- One of a pair of lugs that hold an end of the hydraulic cylinder which slides a glazing robot's chassis sideways along its axle.
- Datum: the flat face of the steel plate that carries the lug. The cylinder's pin lies parallel to this face, 28 mm out.
- Pin: 20 mm diameter, standing still in the lug.
- The cylinder's eye is 39 mm wide and 40 mm across, and sits between the two lugs, which stand 40 mm apart.
- Load: the cylinder acts square to the plate. It pushes with up to 25 kN and pulls with up to 15 kN, shared by the pair.
- Outdoors, with road dirt and rain.
- 600 a year.

The force runs straight from the pin into the plate, so a short flat tongue is enough. It is laser cut from 12 mm S355 and welded on by its straight edge, with no bending step.

The end is a 22 mm radius about the pin, and the sides run back at the same 44 mm width. Half of the 15 kN pull crosses the section beside the hole: 7,500 / ((44 - 20.3) x 12) = 26 MPa. Half of the 25 kN push bears on the pin's seat with 12,500 / (20 x 12) = 52 MPa. Both are low for S355, which leaves room for the weld and for uneven sharing.

The hole is cut to 20.3 mm. The pin does not turn in it under load, so it needs neither a bush nor boring, and the play helps two lugs line up after welding.

The part in FreeCAD (millimetres):

```python
"""Shift lug."""

import FreeCAD as App
import Part
from FreeCAD import Vector

PLATE = 12
PIN_PLAY = 0.3  # a lightly loaded pin in a cut hole
SHIFT_LUG_REACH = 28
SHIFT_LUG_R = 22

bottom_left = Vector(0, -SHIFT_LUG_R, 0)
bottom_right = Vector(SHIFT_LUG_REACH, -SHIFT_LUG_R, 0)
tip = Vector(SHIFT_LUG_REACH + SHIFT_LUG_R, 0, 0)
top_right = Vector(SHIFT_LUG_REACH, SHIFT_LUG_R, 0)
top_left = Vector(0, SHIFT_LUG_R, 0)

outline = Part.Wire([
    Part.LineSegment(bottom_left, bottom_right).toShape(),
    Part.Arc(bottom_right, tip, top_right).toShape(),
    Part.LineSegment(top_right, top_left).toShape(),
    Part.LineSegment(top_left, bottom_left).toShape(),
])
plate = Part.Face(outline).extrude(Vector(0, 0, PLATE))
hole = Part.makeCylinder((20 + PIN_PLAY) / 2, PLATE + 2, Vector(SHIFT_LUG_REACH, 0, -1))

result = plate.cut(hole)
Part.show(result)
```
